- Takes a worm's drive, moves one leg of a walking toy and passes the turn on to the next gear.
- Datum: its own axis; z outward from the robot's middle plane.
- Worm: nylon, single start, module 0.6, pitch diameter 4.8; axis 21 mm away at z 27.5.
- Idler: 12 teeth, module 1, 16 mm away, z 31 to 35. Its axle ends at z 30.2.
- Inner bearing: 4.2 mm hole, z 23.6 to 25.2, in the floor of a dish 39.4 mm across.
- Outer bearing: 16.2 mm hole, z 35.3 to 36.9.
- Leg: a blunt 7.2 mm ball, centre 1.5 mm off the axis at z 30, cut off 2.4 mm inward of its centre, at z 27.6. It enters from outside, tilts and slides slightly.
- Load: 132 N across the ball when a child leans on the foot.
- From rest it must deliver 51 mN m; the motor gives 2.4 and the worm passes 43%. Speed 118 rpm.
- Its angle must be visible from both ends.
- 120,000 a year.

Wheel, gear, crank and both journals share one axis and one torque, so they are one moulding. Acetal runs quietly on nylon and ABS with a little grease.

The worm's distance fixes the wheel: 2 x (21 - 2.4) / 0.6 = 62 teeth. From rest they give 2.4 x 62 x 0.43 = 64 mN m, against 51 needed. The teeth are straight, so the wheel leaves its mould without turning, and thinned to accept the worm's slant. The idler's distance asks for 20 teeth of module 1.

A 16 mm journal outside and a 4 mm stub inside straddle the ball. The stub takes 132 x 6.1 / 11.7 = 69 N, or 11 MPa over the hole's 1.6 mm depth.

The ball's bore is 7.4 mm wide and reaches z 27.1, which leaves room to slide. The gear is hollowed as a cup round this socket, and the wheel has a 1.8 mm web, to keep the walls even. A slot in the rim and a small hole at the inner end show its angle.

The model, in CadQuery:

```python
"""Worm crank."""

import math
import cadquery as cq

PLAY = 0.2                      # on the diameter of moulded running fits
CRANK_TEETH = 20
WHEEL_TEETH = 62
WORM_MODULE = 0.6
WHEEL_THIN = 0.12
WHEEL_R = WHEEL_TEETH * WORM_MODULE / 2
THROW, CRANK_BALL, CRANK_BALL_Z, JOURNAL, CRANK_STUB, STUB_END = 1.5, 7.2, 30, 16, 12.6, 25.8      # neighbouring legs pass 3 apart, 1 with all play taken up
AXLE = 4
WHEEL_Z = (25.5, 29.5)
GEAR_Z = (31, 35)
PLATE_Z = (35.3, 36.9)
POCKET_Z = (23.6, 25.2)
MARK = 1.2


def polar(r, degrees):
    return r * math.cos(math.radians(degrees)), r * math.sin(math.radians(degrees))


def post(x, y, z0, z1, d, draft=1.0):
    """A boss, or a core pin, of diameter d at its free end z1."""
    long = abs(z1 - z0)
    root = d / 2 + long * math.tan(math.radians(draft))
    return cq.Workplane(obj=cq.Solid.makeCone(root, d / 2, long, cq.Vector(x, y, z0), cq.Vector(0, 0, z1 - z0)))


def bore(x, y, z0, z1, d, draft=1.0):
    """A cored hole of diameter d at its mouth z0."""
    return post(x, y, z0, z1, d - 2 * abs(z1 - z0) * math.tan(math.radians(draft)), draft)


def pin(x, y, z0, z1, d, lead=0.0):
    """A cylinder, with a lead-in chamfer at its end z1."""
    body = cq.Workplane("XY", origin=(x, y, z0)).circle(d / 2).extrude(z1 - z0)
    return body.edges(">Z" if z1 > z0 else "<Z").chamfer(lead) if lead else body


def toothed(n, z0, z1, module=1.0, thin=0.12):
    """A gear with involute teeth of 20 degrees, thinned for backlash; tooth 0 lies on +X."""
    involute = lambda a: math.tan(a) - a
    pitch = n * module / 2
    base, root, tip = pitch * math.cos(math.radians(20)), pitch - 1.25 * module, pitch + 0.9 * module
    spread = lambda r: math.degrees((math.pi * module / 2 - thin) / 2 / pitch + involute(math.radians(20)) - involute(math.acos(min(base / r, 1))))
    foot = max(base, root)
    middle = (foot + tip) / 2

    outline = cq.Workplane("XY", origin=(0, 0, z0))
    for k in range(n):
        at = lambda r, s: polar(r, k * 360 / n + s * spread(r))
        outline = outline.lineTo(*at(root, -1)) if k else outline.moveTo(*at(root, -1))
        if base > root:
            outline = outline.lineTo(*at(base, -1))
        outline = (
            outline.threePointArc(at(middle, -1), at(tip, -1))
            .lineTo(*at(tip, 1))
            .threePointArc(at(middle, 1), at(foot, 1))
        )
        if base > root:
            outline = outline.lineTo(*at(root, 1))
    return outline.close().extrude(z1 - z0)


floor, mouth = WHEEL_Z[1] + 0.8, CRANK_BALL_Z + 3.2

# the hollow of the journal, around the walls of the ball's socket
flare = 2 * (mouth - 28) * math.tan(math.radians(0.6))
rib = (
    cq.Workplane("XY", origin=((THROW + JOURNAL) / 2, 0, 28))
    .rect(JOURNAL - THROW + flare, 2 * 4.3 + flare)
    .extrude(mouth - 28, taper=0.6)
)
hollow = (
    post(0, 0, 40, floor, JOURNAL - 2.8)
    .cut(post(THROW, 0, 28, mouth, CRANK_BALL + 2.4))
    .cut(rib)
)

# crank gear and journal
gear = (
    toothed(CRANK_TEETH, WHEEL_Z[1], GEAR_Z[1])
    .union(pin(0, 0, GEAR_Z[1], PLATE_Z[1] + 0.4, JOURNAL, 0.3))
    .cut(hollow)
)

# worm wheel, axle and stub
gear = (
    gear.union(toothed(WHEEL_TEETH, *WHEEL_Z, WORM_MODULE, WHEEL_THIN))
    .cut(pin(0, 0, 20, WHEEL_Z[0] + 2.2, 2 * WHEEL_R - 5))
    .union(pin(0, 0, STUB_END + 0.5, POCKET_Z[0] - 0.2, AXLE, 0.3))
    .union(pin(0, 0, WHEEL_Z[1], STUB_END, CRANK_STUB, 0.3))
)

# ball socket with its lead-in, mark and cored hole
mark = cq.Workplane("XY").box(3, MARK, 40 - (PLATE_Z[1] - 0.2), centered=(False, True, False))
gear = (
    gear.cut(pin(THROW, 0, 36, STUB_END + 1.3, CRANK_BALL + PLAY))
    .cut(post(THROW, 0, mouth + 0.1, mouth - 0.5, CRANK_BALL + PLAY, 45))
    .cut(mark.translate((-JOURNAL / 2 - 1, 0, PLATE_Z[1] - 0.2)))
    .cut(bore(-4.1, 0, STUB_END - 0.5, floor - 1.5, 2))
)

result = gear
```
